Rear end of a stepping motor, 10,000 a year. Depths run back from its joint with the sleeve, angles from the cable.

- Sleeve: bore 81, outside 85.7. Rear face: depth 11.6.
- Bearing 32 × 10, rear at depth 6.6, slides on a 1.6 mm wave spring and 0.2 mm shim; 64 N across. Shaft 9.52.
- Circuit board, 40 mm hole, ends 3.2 in front of the joint.
- Four #6-32 screws from behind, radius 36.5, −30° and every 90°; heads 6.8 × 2.4, none proud.
- Dowel 2.5, radius 37.4, −75°, end at depth 4.
- Cable 6.5, radial, depth 4.3. Its grommet grips a 3 mm wall, with an 11 × 1.5 flange inside.
- Cable clamp: two M3, 33 from the axis, 8.5 to each side, on faces at depth 3.8. Squeeze the cable to 5.5 under a crown at depth 1.65.
- Earth: M3, radius 29, 180°.
- Encoder: two M2.5 from behind, 46 circle, 60° and 240°.

So many bosses and recesses suit die casting in A380. One turning setting then cuts the 80.98 mm spigot and the bearing seat, which keeps them true to each other.

The seat goes down to 8.4 mm, for bearing, spring and shim. Its 38 mm hub ends 0.5 mm past the bearing and clears the board's hole by 1 mm a side.

The wall is only 2.8 mm thick, so bosses inside back up the 2.6 mm deep head pockets and leave 2.6 mm under each screw head. Bosses 5 mm high keep the M3 and M2.5 holes blind.

The cable notch is a U, 8.6 mm wide and open toward the sleeve, so the grommet drops in with the cable already through it, and the sleeve closes it. A pocket behind takes the inner flange. A cast cradle supports the jacket under the clamp.

The part in FreeCAD (millimetres):

```python
"""Rear bell. z = 0 is its joint with the sleeve, +Z points to the front, so depths are negative, and the cable leaves along +X.

Only JOINT_Z, CABLE_Z, REAR_SEAT_Z and the two bearings' places are counted from the motor's front mounting face.
"""

import math
import FreeCAD as App
import Part
from FreeCAD import Vector

BODY_D = 85.7
BODY_L = 62
FRONT_L = 9.6
SLEEVE_L = 40.8
REAR_L = BODY_L - FRONT_L - SLEEVE_L
REAR_EDGE_R = 4
BELL_SEAM = 0.2  # chamfer on the outer edge at the joint with the sleeve
FINE_EDGE = 0.2
DRAFT_OUT = 1
DRAFT_IN = 2.5
STOCK = 0.5  # on cast faces that are turned
CAST_R, RIB_R = 1, 0.8  # cast inside corners
LEAD_IN = 0.5
TOOL_R, SEAT_R = 0.4, 0.2  # turned and bored inside corners
SPIGOT_L = 3
SPIGOT_WALL = 1.6
SPIGOT_PLAY = 0.02
REAR_WALL = 2.8
HUB_D = 38
HUB_OVER = 0.5  # the rear hub stands past its bearing
RELIEF_D = 25
REAR_HOLE = 11
RIB_T = 2.4
REAR_RIB_H = 2
REAR_BOSS_D, REAR_BOSS_H = 11, 2.4
HEAD_POCKET_D, HEAD_POCKET_H = 7.6, 2.6  # the tie screws' heads lie under the rear face
TIES, TIE_R = 4, 36.5
TIE_ANGLE = -30  # from the cable
TIE_HOLE = 3.9
DOWEL_R, DOWEL_ANGLE = 37.4, -75  # from the cable
DOWEL_BOSS_D = 5.5
DOWEL_REAM, DOWEL_REAM_L, DOWEL_DRILL, DOWEL_DRILL_L = 2.48, 7.5, 2.3, 8.2
M3, M2_5 = (3, 0.5, 2.5), (2.5, 0.45, 2.05)
SMALL_THREAD_L, SMALL_DRILL_L = 5.7, 6.5
SMALL_BOSS_D, SMALL_BOSS_H = 6, 5
ENCODER_PCD, ENCODER_ANGLE = 46, 60  # 1.812 in, M2.5: the eared base of a US Digital E5 kit encoder with 3/8 in bore
EARTH_R, EARTH_ANGLE = 29, 180
DRILL_POINT = 140
TAP_CHAMFER = 0.2
BEARING_W = 10
SEAT_D = 32.01  # H7
FRONT_SEAT = 1.5  # floor of the front seat, behind the mounting face
BEARING_SPAN = 45.5
WAVE_H = 1.6
SHIM_T = 0.2
STACK_BORE = 81  # in the sleeve
CABLE_D = 6.5
NOTCH_W, GROMMET_WALL = 8.6, 3
GROMMET_INNER_T = 1.5
GROMMET_POCKET, GROMMET_POCKET_L = 11.6, 2.5
CLAMP_X, CLAMP_PITCH = 33, 17
CRADLE_T, CRADLE_BITE = 4, 0.4
BODY_R = BODY_D / 2
REAR_SPIGOT_D = STACK_BORE - SPIGOT_PLAY
JOINT_Z = -FRONT_L - SLEEVE_L  # sleeve against the rear bell
FRONT_BEARING_Z = -FRONT_SEAT - BEARING_W
REAR_BEARING_Z = FRONT_BEARING_Z - BEARING_SPAN
REAR_SEAT_Z = REAR_BEARING_Z - WAVE_H - SHIM_T
CABLE_Z = JOINT_Z - NOTCH_W / 2
REAR_FLOOR_Z = REAR_WALL - REAR_L
REAR_HUB_Z = REAR_BEARING_Z + BEARING_W + HUB_OVER - JOINT_Z
REAR_POCKET_Z = REAR_SEAT_Z - JOINT_Z

ORIGIN, X_AXIS, Z_AXIS = Vector(0, 0, 0), Vector(1, 0, 0), Vector(0, 0, 1)
TIE_ANGLES = [TIE_ANGLE + i * 360 / TIES for i in range(TIES)]
ENCODER_ANGLES = [ENCODER_ANGLE, ENCODER_ANGLE + 180]


def lean(height, angle):
    """How far a face at this angle moves sideways over this height."""
    return abs(height) * math.tan(math.radians(angle))


def polar(r, angle):
    return r * math.cos(math.radians(angle)), r * math.sin(math.radians(angle))


def placed(shape, r, angle, z=0):
    """A copy moved out along X and up, then turned about Z."""
    return shape.translated(Vector(r, 0, z)).rotated(ORIGIN, Z_AXIS, angle)


def outline(points):
    """A face through (x, y) or (x, y, corner radius)."""
    tips = [Vector(p[0], p[1], 0) for p in points]
    corners = []
    for i, p in enumerate(points):
        tip = tips[i]
        if len(p) == 2:
            corners.append((tip,))
            continue
        r = p[2]
        back = (tips[i - 1] - tip).normalize()
        ahead = (tips[(i + 1) % len(tips)] - tip).normalize()
        half = back.getAngle(ahead) / 2
        inward = (back + ahead).normalize()
        reach = r / math.tan(half)
        corners.append((tip + back * reach, tip + inward * (r / math.sin(half) - r), tip + ahead * reach))
    edges = []
    for i, corner in enumerate(corners):
        edges.append(Part.LineSegment(corners[i - 1][-1], corner[0]).toShape())
        if len(corner) == 3:
            edges.append(Part.Arc(*corner).toShape())
    return Part.Face(Part.Wire(edges))


def revolved(points):
    """A solid about Z from its half section, (r, z) or (r, z, corner radius)."""
    return outline(points).rotated(ORIGIN, X_AXIS, 90).revolve(ORIGIN, Z_AXIS, 360)


def bar(points, inner, outer):
    """A solid along X from its section, (y, z) or (y, z, corner radius)."""
    face = outline(points).rotated(ORIGIN, Vector(1, 1, 1), 120).translated(Vector(inner, 0, 0))
    return face.extrude(Vector(outer - inner, 0, 0))


def tapped_hole(d, tap_drill, thread_l, drill_l):
    """A blind tapped hole that runs from z = 0 down."""
    point = lean(tap_drill / 2, 90 - DRILL_POINT / 2)
    return revolved([(0, 0), (d / 2 + TAP_CHAMFER, 0), (d / 2, -TAP_CHAMFER), (d / 2, -thread_l), (tap_drill / 2, -thread_l), (tap_drill / 2, -drill_l), (0, -drill_l - point)])


def small_hole(thread):
    return tapped_hole(thread[0], thread[2], SMALL_THREAD_L, SMALL_DRILL_L)


def dowel_hole():
    """A blind reamed hole, stepped like a tapped one."""
    return tapped_hole(DOWEL_REAM, DOWEL_DRILL, DOWEL_REAM_L, DOWEL_DRILL_L)


def boss(d, height):
    """A drafted boss that stands on z = 0, d across at its top."""
    foot = d / 2 + lean(height, DRAFT_IN)
    return revolved([(0, -CAST_R), (foot + CAST_R, -CAST_R), (foot + CAST_R, 0), (foot, 0, RIB_R), (d / 2, height), (0, height)])


def rib(inner, outer, height, thickness=RIB_T):
    """A drafted rib along X that stands on z = 0."""
    foot = thickness / 2 + lean(height, DRAFT_IN)
    side = [(foot + CAST_R, -CAST_R), (foot + CAST_R, 0), (foot, 0, RIB_R), (thickness / 2, height, CAST_R)]
    return bar(side + [(-p[0], *p[1:]) for p in reversed(side)], inner, outer)


def notch(width, inner, outer, lift=0):
    """A drafted U round the cable's axis in the rear bell, open toward the sleeve."""
    z, top = CABLE_Z - JOINT_Z + lift, 2 * SPIGOT_L
    mouth = width / 2 + lean(top - z, DRAFT_IN)
    left, right = Vector(inner, -width / 2, z), Vector(inner, width / 2, z)
    arc = Part.Arc(left, Vector(inner, 0, z - width / 2), right).toShape()
    sides = Part.makePolygon([right, Vector(inner, mouth, top), Vector(inner, -mouth, top), left])
    return Part.Face(Part.Wire([arc] + sides.Edges)).extrude(Vector(outer - inner, 0, 0))


M3_PLACES = [(CLAMP_X, -CLAMP_PITCH / 2), (CLAMP_X, CLAMP_PITCH / 2), polar(EARTH_R, EARTH_ANGLE)]  # cable clamp and earth


def rear_bell_skin():
    """The rear bell's outside up to the die's parting at z = STOCK, as a full solid."""
    pocket = HEAD_POCKET_D / 2
    skin = revolved([(0, -REAR_L), (BODY_R - lean(REAR_L, DRAFT_OUT), -REAR_L, REAR_EDGE_R), (BODY_R + lean(STOCK, DRAFT_OUT), STOCK), (0, STOCK)])
    head = revolved([(0, 0), (pocket + lean(HEAD_POCKET_H, 2 * DRAFT_IN), 0), (pocket, HEAD_POCKET_H, TOOL_R), (0, HEAD_POCKET_H)])
    for angle in TIE_ANGLES:
        skin = skin.cut(placed(head, TIE_R, angle, -REAR_L))
    return skin


def rear_bell_casting():
    """The rear bell as it leaves the die; z = 0 is its joint with the sleeve."""
    wall = REAR_SPIGOT_D / 2 - SPIGOT_WALL
    spigot, core, seat = REAR_SPIGOT_D / 2 + STOCK, SEAT_D / 2 - STOCK, REAR_POCKET_Z + STOCK
    bell = rear_bell_skin()
    bell = bell.fuse(revolved([(0, STOCK), (spigot + lean(SPIGOT_L, DRAFT_OUT), STOCK), (spigot, SPIGOT_L), (0, SPIGOT_L)])).removeSplitter()
    # room for the leads, round the bearing hub
    bell = bell.cut(revolved([(0, SPIGOT_L), (wall, SPIGOT_L), (wall - lean(SPIGOT_L - REAR_FLOOR_Z, DRAFT_IN), REAR_FLOOR_Z, CAST_R), (0, REAR_FLOOR_Z)]))
    foot = HUB_D / 2 + lean(REAR_HUB_Z - REAR_FLOOR_Z, DRAFT_IN)
    hub = revolved([(RELIEF_D / 2 - CAST_R, -REAR_L), (RELIEF_D / 2 - CAST_R, REAR_FLOOR_Z), (RELIEF_D / 2, seat),
                    (core - lean(REAR_HUB_Z - seat, DRAFT_IN) / 2, seat, CAST_R), (core + lean(REAR_HUB_Z - seat, DRAFT_IN) / 2, REAR_HUB_Z),
                    (HUB_D / 2, REAR_HUB_Z, LEAD_IN), (foot, REAR_FLOOR_Z, CAST_R), (foot + 2 * CAST_R, REAR_FLOOR_Z), (foot + 2 * CAST_R, -REAR_L)])
    parts = [placed(hub, 0, TIE_ANGLE)]  # its seam lies under a rib

    # the tie bosses end inside the wall and above the screw heads' pockets
    root = (REAR_WALL - HEAD_POCKET_H) / 2
    room = Part.makeCylinder(wall + CAST_R, 2 * REAR_BOSS_H, Vector(0, 0, REAR_FLOOR_Z - root))
    tie_boss = boss(REAR_BOSS_D, REAR_BOSS_H).translated(Vector(TIE_R, 0, REAR_FLOOR_Z)).common(room)
    parts += [placed(tie_boss, 0, angle) for angle in TIE_ANGLES]
    tie_rib = rib(HUB_D / 2 - CAST_R, TIE_R - REAR_BOSS_D / 2 + CAST_R, REAR_RIB_H)
    parts += [placed(tie_rib, 0, angle, REAR_FLOOR_Z) for angle in TIE_ANGLES]
    encoder_boss = boss(SMALL_BOSS_D + CAST_R, SMALL_BOSS_H)
    parts += [placed(encoder_boss, ENCODER_PCD / 2, angle, REAR_FLOOR_Z) for angle in ENCODER_ANGLES]
    for x, y in M3_PLACES:
        turn = -90 if y > 0 else 90  # the clamp bosses' seams lie under the cradle
        parts.append(boss(SMALL_BOSS_D, SMALL_BOSS_H).rotated(ORIGIN, Z_AXIS, turn).translated(Vector(x, y, REAR_FLOOR_Z)))
    parts.append(placed(boss(DOWEL_BOSS_D, SPIGOT_L - REAR_FLOOR_Z), DOWEL_R, DOWEL_ANGLE, REAR_FLOOR_Z))
    # the cable's cradle
    cradle = rib(-CLAMP_PITCH / 2, CLAMP_PITCH / 2, SMALL_BOSS_H - FINE_EDGE, CRADLE_T)
    parts.append(cradle.rotated(ORIGIN, Z_AXIS, 90).translated(Vector(CLAMP_X, 0, REAR_FLOOR_Z)))
    for part in parts:
        bell = bell.fuse(part).removeSplitter()

    bell = bell.cut(notch(CABLE_D, CLAMP_X - CRADLE_T, CLAMP_X + CRADLE_T, CRADLE_BITE))
    # cable notch, with a pocket for the grommet's inner flange
    inner = BODY_R - GROMMET_WALL
    bell = bell.cut(notch(NOTCH_W, inner - 2 * GROMMET_INNER_T, BODY_R + STOCK))
    bell = bell.cut(notch(GROMMET_POCKET, inner - GROMMET_POCKET_L, inner))
    # the spigot stops short of the pocket
    foot, mouth = (GROMMET_POCKET / 2 + lean(z + NOTCH_W / 2, DRAFT_IN) for z in (0, 2 * SPIGOT_L))
    bell = bell.cut(bar([(-foot, 0), (foot, 0), (mouth, 2 * SPIGOT_L), (-mouth, 2 * SPIGOT_L)], inner, inner + GROMMET_WALL + STOCK))
    return bell.removeSplitter()


spigot, seat = REAR_SPIGOT_D / 2, SEAT_D / 2
bell = rear_bell_casting()
# spigot and shoulder for the sleeve
bell = bell.cut(revolved([(spigot - 2 * LEAD_IN, SPIGOT_L + LEAD_IN), (spigot, SPIGOT_L - LEAD_IN), (spigot, 0, TOOL_R), (BODY_R - BELL_SEAM, 0),
                          (BODY_R + BELL_SEAM, -2 * BELL_SEAM), (BODY_R + BELL_SEAM, SPIGOT_L + LEAD_IN)]))
# seat for shim, spring and bearing
bell = bell.cut(revolved([(0, REAR_HUB_Z), (seat + LEAD_IN, REAR_HUB_Z), (seat, REAR_HUB_Z - LEAD_IN), (seat, REAR_POCKET_Z, SEAT_R), (0, REAR_POCKET_Z)]))
bell = bell.cut(Part.makeCylinder(REAR_HOLE / 2, 3 * REAR_L, Vector(0, 0, -2 * REAR_L)))
for angle in TIE_ANGLES:
    bell = bell.cut(Part.makeCylinder(TIE_HOLE / 2, 3 * REAR_L, Vector(*polar(TIE_R, angle), -2 * REAR_L)))
for x, y in M3_PLACES:
    bell = bell.cut(small_hole(M3).translated(Vector(x, y, REAR_FLOOR_Z + SMALL_BOSS_H)))
bell = bell.cut(placed(dowel_hole(), DOWEL_R, DOWEL_ANGLE, SPIGOT_L))
for angle in ENCODER_ANGLES:
    bell = bell.cut(placed(small_hole(M2_5).rotated(ORIGIN, X_AXIS, 180), ENCODER_PCD / 2, angle, -REAR_L))

result = bell.removeSplitter()
Part.show(result)
```
